- Visible disc that closes the outside of each wheel on a pool robot, and turns with it.
- Datum: the wheel's outer face, on its axis.
- The rim's radius is 76.5 mm; a track runs on it, so nothing may reach further out.
- The wheel's web lies 16.5 to 20 mm behind the datum. It has four slots, 90 degrees apart, 12.2 mm wide at their narrowest. They run from radius 55.7 to 60.1 mm. At that radius, gears turn behind the front wheels, from 25.6 mm behind the datum.
- At the centre, a screw head 8 mm across stands 2.4 mm proud. Round it a 21 mm disc ends 1.1 mm below the datum.
- It may stand up to 10 mm proud.
- It rubs along pool walls, in sun and chlorinated water, and must come off when prised at the rim.
- 240,000 a year.

This is a show part in full sun, so it is ASA, injection moulded with the visible face in the cavity. At 152 mm across it stays inside the track. Its dome stands 6 mm proud and clears the screw head with a 2.5 mm wall.

Five petal-shaped recesses with wedges between them give it its look. Their backs follow at wall thickness, so the plastic stays even there and doesn't sink. It does sink at the four hooks: their roots are 3.5 mm thick on the 2.5 mm wall, where about 1.5 mm is the most that doesn't show. The cavity must therefore be grained, not polished, to hide the marks.

Screws would show, so four hooks reach through the web and catch behind it, with 0.15 mm to spare. Each bends by 0.8 mm on the way in. Over 16.5 mm of free length, about 2.5 mm thick, the strain is 1.5 × 2.5 × 0.8 / 16.5² = 1.1%, which ASA takes repeatedly.

The barbs have a steep ramp instead of a square step, so the cover lets go when prised. The holding force is to be tested. A slide in the mould frees each barb.

CAD program (CadQuery, mm):

```python
"""Wheel cover."""

from math import cos, tan
import cadquery as cq

RIM_W = 141
RIM_WIDTH = 33
WEB_W = 154
COVER_W, COVER_R, COVER_H, COVER_WALL = RIM_W + RIM_WIDTH, 76, 6, 2.5
PETALS, PETAL_FLOOR, WEDGE_FLOOR = 5, 0.8, 2.4
PETAL_TOP = [(4, 0, 9), (42, -25, 36), (68, -13, 7), (68, 13, 7), (42, 25, 36)]  # corners are x, y and radius
PETAL_LOW = [(20, 0, 10), (43, -17, 20), (60.5, -8, 6), (60.5, 8, 6), (43, 17, 20)]
WEDGE_TOP = [(35, -1.8, 1.3), (66, -7.5, 3.5), (66, 7.5, 3.5), (35, 1.8, 1.3)]
WEDGE_LOW = [(47, -1, 0.7), (62, -3.8, 2), (62, 3.8, 2), (47, 1, 0.7)]
HOOKS, HOOK_R, HOOK_WIDTH, HOOK_T, HOOK_ROOT, BARB, BARB_RAMP = 4, 60, 12, 2.4, 2.2, 0.8, 0.5
HOOK_NOSE = 3
HOOK_POINT = 2
HOOK_CATCH = WEB_W - 0.15 - COVER_W
DRAFT = 0.7


def outline(corners, z=0, grow=0):
    """A wire at height z round counter-clockwise corners (x, y, radius), grown outward."""
    points, edges, ends = [cq.Vector(x, y, z) for x, y, _ in corners], [], []
    for k, corner in enumerate(corners):
        a, b = (points[k] - points[k - 1]).normalized(), (points[(k + 1) % len(points)] - points[k]).normalized()
        turn, out = a.getAngle(b), cq.Vector(a.y + b.y, -a.x - b.x, 0).normalized()
        tip = points[k] + out * (grow / cos(turn / 2))
        r = corner[2] + grow
        reach = r * tan(turn / 2)
        middle = tip + (b - a).normalized() * (r * (1 / cos(turn / 2) - 1))
        ends.append((tip - a * reach, middle, tip + b * reach))
    for k, (start, middle, end) in enumerate(ends):
        edges.append(cq.Edge.makeThreePointArc(start, middle, end))
        edges.append(cq.Edge.makeLine(end, ends[(k + 1) % len(ends)][0]))
    return cq.Wire.assembleEdges(edges)


def cover_dome(inset):
    rim, top = COVER_R - inset, COVER_H - inset
    profile = (
        cq.Workplane("XZ")
        .moveTo(0, top)
        .threePointArc((33, top - 0.25), (66, top - 1))
        .spline([(rim - 0.05, 1)], tangents=[(1, -0.03), (0.3, -1)], includeCurrent=True)
        .lineTo(rim, 0)
    )
    if inset:
        profile = profile.lineTo(rim, -6).lineTo(0, -6)
    else:
        profile = profile.lineTo(0, 0)
    return profile.close().revolve(360, (0, 0, 0), (0, 1, 0))


def cover_recesses(wall):
    """Five petals with a wedge between each two, or the backs that lie a wall behind them."""
    petal = cq.Solid.makeLoft([outline(PETAL_LOW, PETAL_FLOOR - wall, wall / 3), outline(PETAL_TOP, COVER_H + 0.3 - wall, wall / 3)], True)
    wedge = cq.Solid.makeLoft([outline(WEDGE_LOW, WEDGE_FLOOR - wall, wall / 2), outline(WEDGE_TOP, COVER_H - wall, wall / 2)], True)
    return [
        shape.rotate(cq.Vector(0, 0, 0), cq.Vector(0, 0, 1), 360 / PETALS * (k + half))
        for k in range(PETALS)
        for half, shape in ((0, petal), (0.5, wedge))
    ]


catch, tip, end, half = HOOK_CATCH, HOOK_R + BARB + 0.1, HOOK_CATCH - HOOK_NOSE, HOOK_WIDTH / 2
point = [(HOOK_POINT - half, end), (half - HOOK_POINT, end), (half, catch), (half, 5), (-half, 5), (-half, catch)]
hook = [(HOOK_R - HOOK_T + 0.2, end), (HOOK_R - 0.4, end), (tip, catch - BARB_RAMP - 0.5), (tip, catch - BARB_RAMP), (HOOK_R, catch), (HOOK_R, -HOOK_ROOT - 1.5), (tip, -HOOK_ROOT - 0.1), (tip + 0.1, 4), (HOOK_R - HOOK_T - 0.2, 4)]

cover = cover_dome(0).cut(cover_dome(COVER_WALL))
for back in cover_recesses(COVER_WALL):
    cover = cover.union(back)

# snap hooks that hold about 60 N, on ramps of 60 degrees that let go when the rim is prised
drafted = cq.Workplane("XY", origin=(0, 0, 5)).workplane(invert=True).rect(200, HOOK_WIDTH).extrude(5 - (end - 1), taper=DRAFT)
snap = (
    cq.Workplane("XZ")
    .polyline(hook)
    .close()
    .extrude(HOOK_WIDTH, both=True)
    .intersect(drafted)
    .intersect(cq.Workplane("YZ").polyline(point).close().extrude(COVER_R))
)
for k in range(HOOKS):
    cover = cover.union(snap.rotate((0, 0, 0), (0, 0, 1), 360 / HOOKS * k))

for recess in cover_recesses(0):
    cover = cover.cut(recess)

result = cover
```
